A round vacuum gauge sits in a 63 mm hole in a 1.5 mm steel panel, with its front ring resting on the panel. Something behind must pull it tight. The gauge's body is 62 mm across and ends 27.5 mm behind the panel's front face. From its back stand two M4 studs, 10 mm long and 22 mm either side of the centre, and in the middle a square shank, 14 mm across its flats, for the pipe. The clamp is out of sight, indoors and dry, and must come off with the gauge for calibration.

A U-shaped bridge stands with both feet on the back of the panel, and nuts on the gauge's studs draw the ring against the front. For that, the bridge must not touch the gauge's back first. The feet are 29.5 mm high overall, so 2 mm stays free between gauge and web.

The web is 74 mm wide and leaves 4.5 mm between the body and each foot. It is 34 mm high. A 22 mm hole passes the shank, which measures 19.8 mm across its corners, and two 4.5 mm holes take the studs.

Galvanised sheet of 1.5 mm needs no paint in this dry, hidden place. The part is laser-cut and folded twice, and nothing is fixed to the panel, so clamp and gauge come away once the pipe and two nuts are undone.

CAD program (CadQuery, mm):

```python
"""Gauge clamp. z = 0 is the web's outer face, 31 mm behind the panel's front face; the feet point down, to the panel."""

import cadquery as cq

SKIN = 1.5
GAUGE_D = 62
GAUGE_DEPTH = 27.5
GAUGE_STUDS = [(-22, 0), (22, 0)]
CLAMP_Y = GAUGE_DEPTH + 2 + SKIN


def channel(length, w, depth, t, r):
    """A sheet under z = 0, with two flanges along y folded down."""
    outside = (
        cq.Workplane("XY", origin=(0, 0, -depth))
        .box(w, length, depth, centered=(True, True, False))
        .edges("|Y and >Z")
        .fillet(r + t)
    )
    inside = (
        cq.Workplane("XY", origin=(0, 0, -depth))
        .box(w - 2 * t, length, depth - t, centered=(True, True, False))
        .edges("|Y and >Z")
        .fillet(r)
    )
    return outside.cut(inside)


clamp = (
    channel(34, GAUGE_D + 12, CLAMP_Y - SKIN, SKIN, SKIN)
    .faces(">Z")
    .workplane(origin=(0, 0, 0))
    .hole(22)
    .pushPoints(GAUGE_STUDS)
    .hole(4.5)
)

result = clamp
```
